- Closes a small gearbox and is its mounting face. Datum: that face, on the body's axis; angles start at the output shaft.
- Customer's bracket: six M3 threads at 15.5 mm radius, evenly from 30°. Fixings stay below the face.
- Output bushing, 11.98–11.99 mm across, passes through 7 mm off centre; centres the cover.
- Frame plate: 3.5 mm behind the face, notched to let the bracket's screws pass; two gear pins stand 0.6 mm out, within 10.1 mm radius. Three M2-threaded posts under it at 15.5 mm radius, at 60°, 180° and 300°.
- Base plate: 35.25 mm disc from 22 to 24 mm behind the face, on the motor. Its notch at 190°, 2.7 mm wide and down to 16.9 mm radius, sets the cover's angle.
- Gears sweep to 17.3 mm radius, from 7.1 mm behind the face rearward; the body enters a 38 mm bore.
- Loads: 1.78 N m stalled; 39 N sideways on the shaft, 15 mm out.
- Indoors; 200,000 a year.

Gears and bore leave 1.7 mm of radius for the wall and both clearances. Zinc die-casts at 0.75 mm, takes M3 threads directly and suits the volume. The outside tapers by 0.65° for the die, from 37 mm at the rear rim to 36.4 at the face, and the wall still clears the gears by 0.25 mm.

The face is 3.5 mm thick, which gives each M3 hole about six turns of thread. A crescent 1 mm deep in front and a 1.1 mm relief behind thin its middle to 1.4 mm; the relief also clears the gear pins by 0.5 mm.

The 12.1 mm hole centres the cover on the bushing. Counterbores 1.9 mm deep sink the 1.6 mm heads of the M2 screws. A rib 2.3 mm wide finds the base plate's notch. The cover ends 23 mm behind the face, 1 mm short of the motor, so it seats on the frame plate. It is drilled, tapped oversize and chromed.

The model, in build123d:

```python
"""Cover."""

import math
from build123d import *

LEAD_IN, EDGE = 0.3, 0.15  # length and width of the chamfer inside the rear rim; the rib also stays EDGE within the outside
GEARBOX_D = 37
OFFSET = 7
BOLT_R = 15.5
MOUNT_THREAD, MOUNT_COUNT, MOUNT_START, MOUNT_SINK_D = 3, 6, 30, 3.7
POST_COUNT, POST_START = 3, 60
COVER_L, COVER_DRAFT, COVER_EDGE = 23, 0.65, 0.3
COVER_WALL, COVER_ROOT_R, FACE_T, MOUTH_L, MOUTH_FLARE = 0.75, 0.4, 3.5, 1.7, 0.02
RELIEF_D, RELIEF_H = 25, 1.1  # cored behind the crescent
CRESCENT_D, CRESCENT_DEPTH, CRESCENT_SLOPE, CRESCENT_BLEND = 25, 1, 1, 0.8
COLLAR_D, COVER_GAP_D = 15.2, 12.5
COVER_GAP_DEPTH, COVER_HOLE_D = 1, 12.1  # under the gap, the hole centres the face on the bushing
COUNTERBORE_D, COUNTERBORE_DEPTH, CORE_DRAFT, RECESS_LIP = 4.2, 1.9, 3, 0.2
RIB_ANGLE = 190
RIB_W = 2.3
RIB_H = 0.6
CASE_HOLE_D = 2.2
DOWN = (Align.CENTER, Align.CENTER, Align.MAX)


def polar(radius, angle):
    return Vector(radius, 0).rotate(Axis.Z, angle)


OUTPUT_AT = Vector(OFFSET, 0)
POSTS = [polar(BOLT_R, POST_START + k * 360 / POST_COUNT) for k in range(POST_COUNT)]
MOUNTS = [polar(BOLT_R, MOUNT_START + k * 360 / MOUNT_COUNT) for k in range(MOUNT_COUNT)]


def section(points, plane=Plane.XZ):
    """A half section to revolve: (r, z) corners, or (r, z, radius) where the corner is rounded."""
    with BuildSketch() as half:
        Polygon(*[p[:2] for p in points], align=None)
        for r, z, radius in (p for p in points if len(p) == 3):
            fillet(half.vertices().sort_by_distance((r, z, 0))[0], radius)
    return plane * half.sketch


def cover_r(z):
    return GEARBOX_D / 2 - MOUTH_FLARE - (z + COVER_L) * math.tan(math.radians(COVER_DRAFT))


def crescent():
    """The soft-edged recess in the face, round the bushing's collar."""
    rim, collar, run_out = CRESCENT_D / 2, COLLAR_D / 2, 1
    with BuildPart() as recess:
        revolve(section([(0, -CRESCENT_DEPTH), (rim - CRESCENT_SLOPE, -CRESCENT_DEPTH, CRESCENT_BLEND), (rim + run_out * CRESCENT_SLOPE, run_out), (0, run_out)]), Axis.Z)
        foot = collar + CRESCENT_SLOPE * (CRESCENT_DEPTH + run_out)
        ring = section([(0, -CRESCENT_DEPTH - run_out), (foot, -CRESCENT_DEPTH - run_out), (collar, 0, 2 * CRESCENT_BLEND), (0, 0)], Plane(OUTPUT_AT, (1, 0, 0), (0, -1, 0)))
        revolve(ring, Axis(OUTPUT_AT, (0, 0, 1)), mode=Mode.SUBTRACT)
    return recess.part


def cover_rib():
    """The key inside the cover, which finds the base plate's notch."""
    slope = math.tan(math.radians(COVER_DRAFT))
    with BuildPart() as rib:
        for z, outside in ((-COVER_L, GEARBOX_D / 2 - EDGE), (-FACE_T + COVER_ROOT_R, cover_r(-FACE_T) - EDGE)):
            inside = cover_r(z) - COVER_WALL - RIB_H
            with BuildSketch(Rot(Z=RIB_ANGLE) * Pos(inside, 0, z)):
                Rectangle(outside - inside, RIB_W + 2 * slope * (z + COVER_L), align=(Align.MIN, Align.CENTER))
        loft(ruled=True)
    return rib.part


machined = True

rim, mouth, slope = GEARBOX_D / 2, MOUTH_L - COVER_L, math.tan(math.radians(CORE_DRAFT))
with BuildPart() as cover:
    revolve(section([(0, 0), (cover_r(0) - COVER_EDGE, 0), (cover_r(-COVER_EDGE), -COVER_EDGE), (cover_r(mouth), mouth), (rim, -COVER_L), (rim - COVER_WALL + EDGE, -COVER_L),
                     (rim - COVER_WALL, LEAD_IN - COVER_L), (cover_r(mouth) - COVER_WALL, mouth), (cover_r(-FACE_T) - COVER_WALL, -FACE_T, COVER_ROOT_R),
                     (RELIEF_D / 2 + RELIEF_H, -FACE_T, COVER_ROOT_R), (RELIEF_D / 2, RELIEF_H - FACE_T, COVER_ROOT_R), (0, RELIEF_H - FACE_T)]), Axis.Z)
    add(crescent(), mode=Mode.SUBTRACT)
    for places, d, depth in ((POSTS, COUNTERBORE_D, COUNTERBORE_DEPTH), ([OUTPUT_AT], COVER_GAP_D, COVER_GAP_DEPTH)):
        with Locations(*places):  # cored recesses with broken lips
            Cone(d / 2, d / 2 + depth * slope, depth, align=DOWN, mode=Mode.SUBTRACT)
            Cone(d / 2, d / 2 + RECESS_LIP, RECESS_LIP, align=DOWN, mode=Mode.SUBTRACT)
    add(cover_rib())
    if machined:
        with Locations(OUTPUT_AT):
            Hole(COVER_HOLE_D / 2)
        with Locations(*POSTS):
            Hole(CASE_HOLE_D / 2, FACE_T)
        with Locations(*MOUNTS):  # the 37 mm gear motor face: six M3 on a 31 mm circle; screws may enter 6.5
            CounterSinkHole(MOUNT_THREAD / 2, MOUNT_SINK_D / 2, FACE_T, 90)

result = cover.part
```
